Water can drip into the electronics tower of a sewer drone. A shield is wanted over its flight controller.

From the tower's axis, with x to the tail:
- The controller below is 44 mm square and centred.
- The tower is 65 mm across inside its flat walls. Its open corners are cut off 39 mm from the axis, and bundles of wires about 1 mm thick rise through them.
- The shield hangs from four M3 hexagon posts at (15, 0), (−20, 0) and (0, ±20).
- A 1.1 mm aerial wire comes up at (−24, −20) and must be kept in place there.
- Four screws in the tower's floor, at (±31, ±21), are reached from above with a driver up to 4.4 mm thick.
- Live circuits lie above and below, so it must not conduct.
- Every gram counts. The yearly number is 25.

A flat sheet is enough, and it must insulate. I use 1 mm phenolic laminate, which weighs about 5 g at this size.

The sheet is 62 mm square, which leaves 1.5 mm to each wall. Its corners are cut 14 mm back, to about 34 mm from the axis. That opens some 5 mm for the wires and clears the driver by 0.6 mm, yet still covers the controller's corners, which lie no more than 31 mm out.

Four 3.4 mm holes match the posts. The one nearer the middle stops the sheet from going on back to front. It can still go on upside down, which puts the aerial's eye on the wrong side, so the fitter has to look. That eye is a 2 mm hole, through which the wire is threaded. Outline and holes are routed in one set-up.

The part in CadQuery (millimetres):

```python
"""Shelf. Keeps drips off the flight controller; the leads pass its cut corners, and the aerial an eye."""

import math

import cadquery as cq

M3_CLEAR = 3.4
NAV_HOLE_RS = (15, 20, 20, 20)  # the odd one keeps the sheet from going on back to front
SHELF, SHELF_CORNER, SHELF_T = 62, 14, 1
AERIAL_EYE = (-24, -20)
AERIAL_EYE_D = 2
QUARTERS = (0, 90, 180, 270)


def polar(r, angle):
    return r * math.cos(math.radians(angle)), r * math.sin(math.radians(angle))


NAV_HOLES = [polar(r, a) for r, a in zip(NAV_HOLE_RS, QUARTERS)]

shelf = (
    cq.Workplane("XY")
    .rect(SHELF, SHELF)
    .extrude(SHELF_T)
    .edges("|Z")
    .chamfer(SHELF_CORNER)
    .edges("|Z")
    .fillet(3)
)
nav_holes = cq.Workplane("XY").pushPoints(NAV_HOLES).circle(M3_CLEAR / 2).extrude(SHELF_T)
aerial_eye = cq.Workplane("XY").center(*AERIAL_EYE).circle(AERIAL_EYE_D / 2).extrude(SHELF_T)

result = shelf.cut(nav_holes).cut(aerial_eye)
```
